A toy tank's turret turns by hand on this part, without end, and must stay where it is left.

Datum: the turning axis and the deck's top face.
- Deck: two bars with 4.8 mm holes at y = ±24 mm, 7.8 mm deep, each with a recess 6.2 mm across and 0.8 mm deep at both ends. Between the bars it is open.
- Turret ring: its underside runs at 2.1 mm. Its bore is 20 mm, slightly wider below 9 mm height, and its hub ends at 11.6 mm. Its rim bears between 25 and 26.6 mm radius.
- The turret weighs about 85 g, with its centre up to 20 mm off the axis. On a 10° ramp that turns it with 3 N mm.
- Lifted by its turret, the tank hangs on this part with 5.5 N.
- A child puts both joints together without tools.
- 50,000 a year.

Holding, turning and snapping all ask for something springy, so I mould it in one piece of acetal and save a separate spring and screw.

A disc of 27 mm radius and 2 mm thickness bridges the deck's opening and carries the ring's rim. Two slit pins under it click into the deck. A collar inside the bore takes side knocks.

Four fingers, 5 mm wide and about 1.3 mm thick at the root, stand between the collar's parts. Their pads are moulded 0.25 mm outside the bore. Pressed in, each pushes with about 3 N; at a friction of 0.15 that holds 4 x 3 x 0.15 x 10 = 18 N mm, six times the need. Creep will take some of it.

Above the hub each finger has a barb that overlaps it by 0.3 mm, with 0.25 mm of play, so the turret lifts the tank but still turns. A window in the disc under every barb lets the mould's core reach it, which avoids four slides.

The part in CadQuery (millimetres):

```python
"""Turntable base. Two slit pins click into the deck. Four spring fingers snap over the ring's hub and press in its bore."""

import cadquery as cq

PITCH = 8
HALF = PITCH / 2
SEAM = 0.1  # each element stays this far inside its grid cell
HOLE = 4.8
LAND = 3.1  # half of the bore between the two mouths
GRIP = 0.08
PIN_D, PIN_ROOT_D, PIN_BAND = HOLE + GRIP, 4.76, 3.5  # a pin swells from its root to its full size so far out, where its halves spring
COLLAR_D, LIP, PIN_SLOT, PIN_BORE = 6, 0.2, 1, 3.1
LIP_WIDE = 2.6  # a lip stands only on the middle of each half, which bends away under it
DRAFT = 1
END_FLOAT = 0.25
FRAME_Y = 24
RING_BASE_R, RING_BASE_THICK, RING_HIGH = 27, 2, 4.5
COLLAR_R, RING_HUB, FINGERS, FINGER_WIDE, PRELOAD, BARB = 10, 9.5, 4, 5, 0.25, 0.3
UP = (True, True, False)
SIDES = (-1, 1)


def turned(*points):
    """A body of revolution about z through (radius, z) points."""
    return cq.Workplane("XZ").polyline(points).close().revolve(360, (0, 0, 0), (0, 1, 0))


def pin_end(bore_from=0):
    """Half a friction pin from z = 0 up: collar, shank, friction band and slit lips that click into the far mouth."""
    collar, lip = HALF - LAND - SEAM, HALF + LAND + 0.05
    tip = (2.35, PITCH - SEAM), (0, PITCH - SEAM)
    lips = turned((0, lip), (PIN_D / 2, lip), (PIN_D / 2 + LIP, lip + 0.2), (PIN_D / 2 + LIP, lip + 0.3), *tip)
    shank = turned((0, 0), (COLLAR_D / 2, 0), (COLLAR_D / 2, collar), (PIN_ROOT_D / 2, collar), (PIN_D / 2, PIN_BAND), (PIN_D / 2, lip + 0.3), *tip)
    return (
        lips.intersect(cq.Workplane("XY").box(PITCH, LIP_WIDE, PITCH, centered=UP))
        .union(shank)
        .cut(cq.Workplane("XY", origin=(0, 0, bore_from)).circle(PIN_BORE / 2).extrude(PITCH))
        .cut(cq.Workplane("XY", origin=(0, 0, 2)).box(PIN_SLOT, PITCH, PITCH, centered=UP))
    )


FINGER_TOP = RING_BASE_THICK + SEAM + RING_HUB + END_FLOAT  # the barbs' undersides, above the deck


def finger_sector(*points):
    sector = cq.Workplane("XY", origin=(COLLAR_R, 0, -1)).rect(PITCH, FINGER_WIDE).extrude(FINGER_TOP + 4, taper=DRAFT)
    return turned(*points).intersect(sector)


def finger():
    """Drawn as moulded: its pad stands into the ring's bore by the preload."""
    r, pad = COLLAR_R + PRELOAD, FINGER_TOP - 2
    return finger_sector((COLLAR_R - 1.5, 0), (COLLAR_R - 0.2, 0), (COLLAR_R - 0.05, pad - 1), (r, pad), (r, FINGER_TOP), (r + BARB, FINGER_TOP), (r + BARB, FINGER_TOP + 0.4),
                         (COLLAR_R - 0.15, FINGER_TOP + 2), (COLLAR_R - 1.15, FINGER_TOP + 2))


def finger_window():
    """The opening under a barb, through which the core reaches it."""
    return finger_sector((COLLAR_R - 0.5, -1), (COLLAR_R + 1.4, -1), (COLLAR_R + 1.4, RING_BASE_THICK + 1), (COLLAR_R - 0.5, RING_BASE_THICK + 1))


collar = RING_BASE_THICK + RING_HIGH
part = turned((COLLAR_R - 1.8, 0), (RING_BASE_R, 0), (RING_BASE_R, RING_BASE_THICK), (COLLAR_R - 0.15, RING_BASE_THICK), (COLLAR_R - 0.25, collar), (COLLAR_R - 1.6, collar))
part = part.cut(
    cq.Workplane("XY", origin=(0, 0, RING_BASE_THICK))
    .polarArray(COLLAR_R, 0, 360, FINGERS)
    .rect(6, FINGER_WIDE + 2.4)
    .extrude(FINGER_TOP)
)

window, spring = finger_window(), finger()
for i in range(FINGERS):
    turn = (0, 0, 0), (0, 0, 1), i * 360 / FINGERS
    part = part.cut(window.rotate(*turn)).union(spring.rotate(*turn))

# the pins point down, with their lips along y
pin = pin_end(bore_from=SEAM).rotate((0, 0, 0), (1, 1, 0), 180)
for side in SIDES:
    part = part.union(pin.translate((0, side * FRAME_Y, SEAM)))

result = part
```
